Four of these go into each pallet lifter, 1,200 a year, to join a fork's 4 mm top sheet to the scissors below. Take the front pin's axis as datum. The sheet's underside is 11.5 mm above it, and the rail is welded there. The pin is a shoulder screw with an M8 thread 7.5 long, and must line up with its partner across the fork. A bronze slider, 30 long, 15.7 high and 10 wide, travels level with the pin, its centre between 204.3 and 279.7 mm behind it, and has to be put in from below. Pin and slider each press with up to 0.9 kN. With the fork lowered, a tie bar lies 13 mm below the datum, and a 20 mm washer stands 139.8 behind and 6.9 below it. A fixed wall, 320.1 behind the datum, then reaches 8 above it.

The sheet above and the tie bar below leave 24.5 mm of height. The rail takes 23, which keeps 1.5 mm free when the fork is down. It is S355 plate, 8 mm thick, enough for the whole M8 thread.

The slider's slot is 16 mm high. The strip above it is only 3.5 mm, but the slider pushes upward there, against the welded sheet. The pressure is low: 900 N on 22 x 8 mm of flat face is 5 MPa. The slot ends 1 mm beyond the slider's last place. Behind it the rail runs on for 20 mm, and stops 4 mm short of the wall.

Nearer the pin, the slot is open below for 61 mm. The slider enters by this gate, and the washer rises into it when the fork is lowered. The gate begins 1 mm beyond the slider's travel, so the slider cannot drop out in use.

The outline is laser-cut and the slot milled to size. The rail is then stitch-welded to the sheet, with no weld beside the slot: the heat would warp the thin strip, and the slider has only 0.3 mm of play. The thread is cut after welding, in line with the one opposite.

The part in FreeCAD (millimetres):

```python
"""Top rail."""

import math
import FreeCAD as App
import Part
from FreeCAD import Vector

FORK_LOW = 86
STROKE = 174
PIN_Z = 44
TOP_PIN_DROP = 16
ARM_L = 280
ARM_CRANK = 2.5  # degrees: a scissor arm's middle pivot lies so far above the line between its ends, seen from either end
TIE_T = 8
TOP_SLIDER_L = 30
TOP_SLIDER_H = 16
SLOT_R = 3.5
TOP_RAIL_H = 23
TOP_RAIL_END = 18
ARM_CHORD = ARM_L * math.cos(math.radians(ARM_CRANK))


def arm_angle(lift):
    """The slope of the line from an arm's foot to its top."""
    return math.degrees(math.asin((FORK_LOW + lift - TOP_PIN_DROP - PIN_Z) / ARM_CHORD))


def span(lift, crank=ARM_CRANK):
    """How far a scissor's feet stand apart; with the crank reversed, its tops."""
    return ARM_L * math.cos(math.radians(arm_angle(lift) + crank))


TOP_SLOT = (-span(0, -ARM_CRANK) - TOP_SLIDER_L / 2 - 1, 16 - ARM_L / 2)
GATE_X = -span(STROKE, -ARM_CRANK) + TOP_SLIDER_L / 2 + 1  # beyond the slider's travel the slot is open below


def make_top_rail():
    """Its origin lies on the front pin's axis, at half the plate's thickness; x points forward and y up. The slider runs in its slot. The gate lets the slider in, and clears the washer."""
    x0, x1 = TOP_SLOT
    z0 = -TIE_T / 2
    length = round(38 - x0)
    rail = Part.makeBox(length, TOP_RAIL_H, TIE_T, Vector(TOP_RAIL_END - length, -TOP_RAIL_H / 2, z0))

    slot = Part.makeBox(x1 - x0, TOP_SLIDER_H, TIE_T, Vector(x0, -TOP_SLIDER_H / 2, z0))
    corners = [e for e in slot.Edges if e.BoundBox.ZLength > TIE_T / 2]
    slot = slot.makeFillet(SLOT_R, corners)
    rail = rail.cut(slot)

    gate = Part.makeBox(x1 - SLOT_R - GATE_X, TOP_RAIL_H, TIE_T, Vector(GATE_X, -TOP_RAIL_H, z0))
    rail = rail.cut(gate)

    rail = rail.cut(Part.makeCylinder(4, TIE_T, Vector(0, 0, z0)))  # M8
    return rail.removeSplitter()


result = make_top_rail()
Part.show(result)
```
